A thermal flow sensor reads false if the two ends of its heated tube differ in temperature, so this part, the rear half of a clamp closed by a lid, must keep them level and shield the windings from draughts. Taking the middle of the foot plate's top as datum, the 0.8 mm tube rises 10 mm to either side in the parting plane, must stand free up to 11 mm, and crosses at 15 mm height with two 1 mm thick windings that give off 0.13 W together; a foam pad of 11.8 x 7.8 x 2 mm lies behind them, and a pin header of 10.2 x 2.5 x 2.5 mm sits at 22.5 mm. The foot offers two M2.5 threads 8.5 mm behind the plane and 3.5 mm to either side, and has 5.5 mm screw heads 8.5 mm behind and 10 mm to either side; neighbours leave 15.8 mm sideways and 11.8 mm to the rear, at 15 to 45 °C, for 3,000 units a year.

Levelling the tube's ends calls for metal that conducts well. In 6061 aluminium, even if all 0.13 W ran the 20 mm from one end to the other, the difference would be 0.13 x 0.02 / (167 x 86 mm²) = 0.18 K at the plate's thinnest section. Stainless steel would give about 2 K.

The part is a plate 29 x 25 x 5 mm, milled from both sides. A channel 0.45 mm deep takes half the tube round its bends. Below 11 mm it widens to slots 3 mm wide and 1.3 mm deep, so the legs touch nothing. The pocket is 2.5 mm deep, which lets the 2 mm pad just reach the windings. Its 2 mm corners suit an end mill. A shallow slot leads the winding wires up to the header's nest.

A ledge 13 mm wide and 2 mm thick takes the two M2.5 screws into the foot. Plate and ledge both pass the foot's screw heads by 0.75 mm. Four M2.5 threads hold the lid.

The part in FreeCAD (millimetres):

```python
"""Sensor housing."""

import FreeCAD as App
import Part
from FreeCAD import Vector

CLEAR = {2.5: 2.7, 3: 3.4}  # clearance holes
FOOT_L = 29
FOOT_W = 23
CAP_SPAN = 20
CAP_H = 15
CAP_R = 2.5
LEGS = [(-CAP_SPAN / 2, 0), (CAP_SPAN / 2, 0)]
HOUSING_H = 25
HOUSING_T = 5
LEDGE_L = 13
LEDGE_T = 2
POCKET_L, POCKET_H, POCKET_R, POCKET_DEPTH = 12, 8, 2, 2.5
CHANNEL_W = 1.5
CHANNEL_DEPTH = 0.45
NEST_W, NEST_DEPTH, FREE_LEG = 3, 1.3, 11  # slots round the legs, and for the header's bar
HEADER_Z = 22.5
PIN_SLOT_W = 10
PIN_SLOT_DEPTH = 0.8
CLAMP_M, LID_SCREWS, LEDGE_SCREWS = 2.5, [(-4.5, 6), (4.5, 6), (-10.5, 20), (10.5, 20)], [(-3.5, 8.5), (3.5, 8.5)]


def rounded_block(length, height, radius, depth, z=0):
    """A block from y = 0 to depth, centred on x = 0 and z, with its edges along y rounded."""
    block = Part.makeBox(length, depth, height, Vector(-length / 2, 0, z - height / 2))
    return block.makeFillet(radius, [e for e in block.Edges if e.BoundBox.YLength > depth / 2])


def slot(start, end, width, depth):
    """A round-ended slot from y = 0 to depth, between the centres of its ends."""
    along = (end - start).normalize()
    tip = along * (width / 2)
    side = along.cross(Vector(0, 1, 0)) * (width / 2)
    outline = Part.Wire([
        Part.LineSegment(start + side, end + side).toShape(),
        Part.Arc(end + side, end + tip, end - side).toShape(),
        Part.LineSegment(end - side, start - side).toShape(),
        Part.Arc(start - side, start - tip, start + side).toShape(),
    ])
    return Part.Face(outline).extrude(Vector(0, depth, 0))


def clamp_half(thickness):
    """A plate behind y = 0 that takes one pad and half of capillary and header. The tube's bends are bedded, its legs stand free."""
    half = Part.makeBox(FOOT_L, thickness, HOUSING_H, Vector(-FOOT_L / 2, 0, 0))

    channel = rounded_block(CAP_SPAN + CHANNEL_W, 2 * CAP_H + CHANNEL_W, CAP_R + CHANNEL_W / 2, CHANNEL_DEPTH)
    channel = channel.cut(
        rounded_block(CAP_SPAN - CHANNEL_W, 2 * CAP_H - CHANNEL_W, CAP_R - CHANNEL_W / 2, CHANNEL_DEPTH)
    )
    half = half.cut(channel)

    reach = FREE_LEG - NEST_W / 2
    for x, z in LEGS:
        half = half.cut(slot(Vector(x, 0, z - reach), Vector(x, 0, z + reach), NEST_W, NEST_DEPTH))
    reach = (POCKET_L - NEST_W) / 2
    half = half.cut(slot(Vector(-reach, 0, HEADER_Z), Vector(reach, 0, HEADER_Z), NEST_W, NEST_DEPTH))

    half = half.cut(rounded_block(POCKET_L, POCKET_H, POCKET_R, POCKET_DEPTH, CAP_H))

    pin_slot = Part.makeBox(
        PIN_SLOT_W, 2 * PIN_SLOT_DEPTH, HOUSING_H, Vector(-PIN_SLOT_W / 2, -PIN_SLOT_DEPTH, CAP_H)
    )
    return half.cut(pin_slot)


housing = clamp_half(HOUSING_T)
ledge = Part.makeBox(LEDGE_L, FOOT_W / 2 - HOUSING_T, LEDGE_T, Vector(-LEDGE_L / 2, HOUSING_T, 0))
housing = housing.fuse(ledge).removeSplitter()
for x, y in LEDGE_SCREWS:
    housing = housing.cut(Part.makeCylinder(CLEAR[CLAMP_M] / 2, LEDGE_T, Vector(x, y, 0)))
for x, z in LID_SCREWS:
    housing = housing.cut(Part.makeCylinder(CLAMP_M / 2, HOUSING_T, Vector(x, 0, z), Vector(0, 1, 0)))

result = housing.removeSplitter()
Part.show(result)
```
